Please design the support for a drone's lift-out battery. All positions are in mm from the ground under the aircraft's centre, x toward the tail.

The battery is 88 long in x, 233 wide and 291 high, and weighs 7.9 kg. It stands from x 100 to 188 with its underside at z 456 and its bottom edges chamfered 2.5, and leaves upward. Ribs in the body hold it to 0.4 mm each way in x and y. Just ahead is a lift-out liquid tank whose rear face comes to x 93.5, with 1.7 mm of play each way in its guides; the two must never knock together. Between the side members and below them the tank's corners are cut at 45°, and reach y ±104 at x 78.

You can fix to two side members, 20 wide, centred on y ±134 with undersides at z 551 and a tapped M3 hole each at x 85. Behind the battery, the body's glass-filled nylon floor has its underside at z 548 and takes 3.5 mm tapping screws at x 206, y ±36.

Full thrust with an empty tank gives 3.8 g, so allow 290 N downward. Spray and wash water get in. 2,000 a year.

The battery hangs well below its fixings, so a strap under it does the job with little metal. I fold it from one laser-cut piece of 2 mm 5052 sheet, anodised against the spray.

The strap is 130 mm wide. It runs down in front of the battery, under it, up behind and out to a lip below the body's floor. Its walls stand 92 mm apart inside, for an 88 mm battery. Shared evenly, 290 N puts about 73 N on each of the four screws. The walls pull to one side of the screws, though, so lip and ears pry against their far edges: up to 73 × 24.5 / 8 = 224 N on each rear screw and 73 × 17.5 / 7 = 183 N on each front one. They hold: at a cautious 30 MPa in shear, 4 mm of full thread in the nylon floor takes π × 3.5 × 4 × 30 = 1.3 kN, and M3 in the metal members takes more.

The front wall carries on up to z 655 and widens to 204 mm, which puts a metal divider between tank and battery. It fits in the 6.5 mm between them and clears the tank by 1 mm as drawn. With its 1.7 mm of play the tank can touch the divider and push it back 0.7 mm, which still leaves 2.4 mm to the battery at the end of its own play. Above the divider nothing stands between the two, and their play leaves 4.4 mm of the 6.5 mm. Two ears fold forward from it under the side members. Three windows take out weight.

The part in CadQuery (millimetres):

```python
"""Battery tray. A strap under the battery; its front wall parts the battery from the tank."""

import cadquery as cq

WALL = 3.0
FLOOR_Z = 548
MEMBER_W = 20
MEMBER_Y = 134
BATTERY_Z = 456
SHEET, SHEET_R = 2, 2
BATTERY_TRAY = (95.5, BATTERY_Z - SHEET / 2, 189.5)  # front wall, floor and back wall
STRAP_WIDTH, DIVIDER_TOP, HANGER_X, HANGER_Z, TRAY_LIP, TRAY_LIP_Y = 130, 655, 85, 520, 214, 36
TRAY_WINDOWS = [(-45, 45, 475, 520), (-84, -10, 560, 638), (10, 84, 560, 638)]


def block(x0, x1, y0, y1, z0, z1):
    """A box between two limits on each axis."""
    return cq.Workplane("XY", origin=(x0, y0, z0)).box(x1 - x0, y1 - y0, z1 - z0, centered=False)


def bent_strip(line, width):
    """Sheet metal along a centre line in the XZ plane, with square bends."""
    points = [cq.Vector(x, 0, z) for x, z in line]
    ways = [(b - a).normalized() for a, b in zip(points, points[1:])]
    normals = [way.cross(cq.Vector(0, 1, 0)) for way in ways]
    offsets = [normals[0], *(a + b for a, b in zip(normals, normals[1:])), normals[-1]]
    one_side = [p + n * (SHEET / 2) for p, n in zip(points, offsets)]
    other_side = [p - n * (SHEET / 2) for p, n in zip(points, offsets)]
    strip = (
        cq.Workplane("XZ", origin=(0, width / 2, 0))
        .polyline([(p.x, p.z) for p in one_side + other_side[::-1]])
        .close()
        .extrude(width)
    )
    for corner, before, after in zip(points[1:-1], ways, ways[1:]):
        inward = (after - before) * (SHEET / 2)
        inner = cq.selectors.NearestToPointSelector((corner + inward).toTuple())
        outer = cq.selectors.NearestToPointSelector((corner - inward).toTuple())
        strip = strip.edges(inner).fillet(SHEET_R)
        strip = strip.edges(outer).fillet(SHEET_R + SHEET)
    return strip


under_member = FLOOR_Z + WALL
wall, floor, back = BATTERY_TRAY

strap = bent_strip(
    [(wall, DIVIDER_TOP), (wall, floor), (back, floor), (back, FLOOR_Z - SHEET / 2), (TRAY_LIP, FLOOR_Z - SHEET / 2)],
    STRAP_WIDTH,
)
divider = block(wall - SHEET / 2, wall + SHEET / 2, -102, 102, HANGER_Z, DIVIDER_TOP)
hanger = bent_strip(
    [(wall, HANGER_Z), (wall, under_member - SHEET / 2), (HANGER_X - 7, under_member - SHEET / 2)],
    2 * MEMBER_Y + MEMBER_W,
).cut(block(60, 100, -106, 106, under_member - 8, under_member + 1))
part = strap.union(divider).union(hanger)

for y0, y1, z0, z1 in TRAY_WINDOWS:
    part = part.cut(block(wall - SHEET, wall + SHEET, y0, y1, z0, z1).edges("|X").fillet(8))

part = (
    part.copyWorkplane(cq.Workplane("XY", origin=(0, 0, under_member)))
    .pushPoints([(HANGER_X, -MEMBER_Y), (HANGER_X, MEMBER_Y)])
    .hole(3.6, SHEET)
)
part = (
    part.copyWorkplane(cq.Workplane("XY", origin=(0, 0, FLOOR_Z)))
    .pushPoints([(TRAY_LIP - 8, -TRAY_LIP_Y), (TRAY_LIP - 8, TRAY_LIP_Y)])
    .hole(4, SHEET)
)

result = part
```
